This piece closes the top corner of a garden cold frame and holds its top rails down. One shape must fit all four corners.

Datum: the outer corner, at the level of the upright's top. Both walls are 6 mm thick, centred 5 mm in. A port for a 2.9 mm tapping screw stands at (11, 11).

- Long wall's rail: starts 25 mm along; an inside rib reaches 9.5 mm in, its top 8.7 mm down. At the rear a 6.5 mm wide bead stands above the rail, from 21 mm along.
- Side wall's rail: starts 20.5 mm along, rises at 9.3 degrees from a front corner, falls from a rear one; a 1.2 mm fin, flush with its outer face, stands 11 mm above it and up through the cap; its ledge reaches 14.5 mm in, its top about 9 mm down at the rail's end. A 2.9 mm screw must stand in the ledge's hole, 30 mm along and 11.5 mm in.

Both rails need 0.7 mm to rise. The lid lands 2 mm up, and its lip hangs 1.3 mm outside the corner. In a gust the rear rail's end pushes outward with about 35 N. Outdoors; 240,000 a year.

Four corners and 240,000 pieces call for one mould, so the cap is symmetric about the corner's diagonal. It is injection moulded in black polypropylene, and every feature draws straight out.

The 2 mm roof is the lid's landing, and is open over the rails so that the bead and the side rail's fin can pass. Skirt and inner rim stand 6.7 mm apart at the roof for the same reason.

The rim reaches over the rib and the ledge. Its edge slopes at 9.3 degrees on both legs and leaves at least 0.7 mm for the rails to rise.

The outward push bends the skirt most at its root. It is 2.7 mm thick there and tapers at 7 degrees to about 1 mm at the edge, which also keeps it clear of the lid's lip. Rounded corners in the roof's opening ease the stress where the skirt meets it.

A 6 mm boss with a 2.2 mm pilot holds the tie screw. Each leg has one, and only the one on the side wall is used.

CAD program (FreeCAD, mm):

```python
"""Cap. Drawn roof down: z = 0 lies on the uprights. The inner rim stands over the ribs of both top rails and holds them down."""

import FreeCAD as App
import Part
from FreeCAD import Vector
from math import radians, sqrt, tan

SLOPE = 9.3
INSET = 5                                   # from the outer corner to the middle of a wall
RISE = tan(radians(SLOPE))
T = 0.85                                    # wall round the upright's screw port
TOP_TIE, TIE_IN = 30, 11.5                  # down through a boss of the cap, and on through the ledge
TIE_BOSS_D, TIE_PILOT = 6, 2.2
PORT_AT = 11
PORT_D = 2.3
PORT_R = PORT_D / 2 + T
SCREW_HOLE = 3.3
HINGE_R = 3.25
DRAFT = 1
PORT_ROOM = PORT_AT + PORT_R + 0.5
CORNER_R = 1.5
RIB, BLEND = 1.5, 0.5
CAP_LEN, CAP_H, CAP_T = 32, 12, 2
SKIRT_T, SKIRT_DRAFT, SKIRT_R = 2.7, 7, 1.5                 # the skirt holds the hinge rail in: thick at the roof, and rounded into it
CAP_FIT = HINGE_R + 0.1                     # half of the gap in a cap, which passes over the hinge's bead
CAP_ROOF, RIM_H = 19.5, 8.5

CAP_TIES = [(TOP_TIE, TIE_IN), (TIE_IN, TOP_TIE)]           # only the one on the side wall takes a screw

ORIGIN, UP = Vector(0, 0, 0), Vector(0, 0, 1)
FAR = 4 * CAP_LEN                           # well clear of the part


def lean(height, angle):
    return height * tan(radians(angle))


def swapped(shape):
    """The same on the other leg: x and y change places."""
    return shape.mirror(ORIGIN, Vector(1, -1, 0))


def polygon(points):
    return Part.Face(Part.makePolygon([*points, points[0]]))


def frustum(low, high, z, height):
    """A square block. Low and high are its span, in x as in y, at the bottom and at the top."""
    (a1, b1), (a2, b2) = low, high
    wedge = Part.makeWedge(a1, 0, -b1, -b2, a2, b1, height, -a1, -a2, b2)
    return wedge.rotated(ORIGIN, Vector(1, 0, 0), 90).translated(Vector(0, 0, z))


def plate(near, far, across, z, height, d1, d2):
    """A square from near to far, cut off along x + y = across. Its sides stand in by d1 at the bottom and d2 at the top."""
    square = frustum((near + d1, far - d1), (near + d2, far - d2), z, height)
    cut_at = across / sqrt(2)
    beyond = polygon([
        Vector(cut_at - d1, -FAR, z),
        Vector(FAR, -FAR, z),
        Vector(FAR, -FAR, z + height),
        Vector(cut_at - d2, -FAR, z + height),
    ])
    beyond = beyond.extrude(Vector(0, 2 * FAR, 0)).rotated(ORIGIN, UP, 45)
    return square.cut(beyond)


def notch(corner, height, r1, r2, turn=0):
    """All that lies to -x and -y of the corner, grown by r1 at the bottom and r2 at the top, with a round edge."""
    side = polygon([Vector(-FAR, 0, 0), Vector(r1, 0, 0), Vector(r2, 0, height), Vector(-FAR, 0, height)])
    side = side.extrude(Vector(0, -FAR, 0))
    edge_round = Part.makeCone(r1, r2, height, ORIGIN, UP, 90)
    shape = side.fuse([swapped(side), edge_round])
    return shape.rotated(ORIGIN, UP, turn).translated(corner)


outer, inner = INSET - CAP_FIT, INSET + CAP_FIT
edge = outer - SKIRT_T


# the rim
def gusset(z, height, d1, d2):
    body = plate(inner, CAP_LEN, CAP_LEN + inner + 2 * RIB, z, height, d1, d2)
    return body.cut(notch(Vector(PORT_ROOM, PORT_ROOM, z), height, d1, d2))


full = CAP_T + RIM_H
rim = gusset(-CAP_T, full, 0, lean(full, DRAFT / 2))
pocket = gusset(0, RIM_H, RIB + lean(RIM_H, DRAFT), RIB)
# bosses in which the tie screws cut their thread
bosses = [
    Part.makeCone(TIE_BOSS_D / 2, TIE_BOSS_D / 2 - lean(full, DRAFT / 2), full, Vector(x, y, -CAP_T))
    for x, y in CAP_TIES
]
rim = rim.cut(pocket).fuse(bosses)

# its edge has the slope of the side rails
reach = CAP_LEN + 8
high = RIM_H + CAP_ROOF * RISE
above = polygon([Vector(0, 0, high), Vector(reach, 0, high - reach * RISE), Vector(reach, 0, high)])
above = above.extrude(Vector(0, reach, 0))
rim = rim.cut(above).cut(swapped(above))

# the skirt
block = frustum(
    (edge, CAP_LEN),
    (edge + lean(CAP_H, SKIRT_DRAFT), CAP_LEN - lean(CAP_H, DRAFT)),
    -CAP_T, CAP_H,
)
middle = Vector(edge, edge, CAP_H / 2 - CAP_T)
corner = min(block.Edges, key=lambda e: e.CenterOfMass.distanceToPoint(middle))
block = block.makeFillet(CORNER_R, [corner])
skirt = block.cut(notch(Vector(outer, outer, -CAP_T), CAP_H, 0, lean(CAP_H, DRAFT), 180))

# the roof is open over the rails
roof = plate(outer - BLEND, CAP_ROOF, 2 * CAP_ROOF - INSET, -CAP_T, CAP_T, 0, lean(CAP_T, DRAFT))
blend = Part.makeBox(
    3 * SKIRT_R, BLEND + 2 * SKIRT_R, CAP_T,
    Vector(CAP_ROOF - SKIRT_R, outer - BLEND, -CAP_T),
)
blend = blend.cut(notch(
    Vector(CAP_ROOF + SKIRT_R, outer + SKIRT_R, -CAP_T),
    CAP_T, SKIRT_R, SKIRT_R + lean(CAP_T, DRAFT), 180,
))
roof = roof.fuse([blend, swapped(blend)])

port = Part.makeCylinder(SCREW_HOLE / 2, CAP_H, Vector(PORT_AT, PORT_AT, -CAP_T))
pilots = [
    Part.makeCone(TIE_PILOT / 2, TIE_PILOT / 2 + lean(full, DRAFT / 2), full, Vector(x, y, -CAP_T))
    for x, y in CAP_TIES
]

result = rim.fuse(skirt).fuse(roof).cut([port, *pilots]).removeSplitter()
Part.show(result)
```
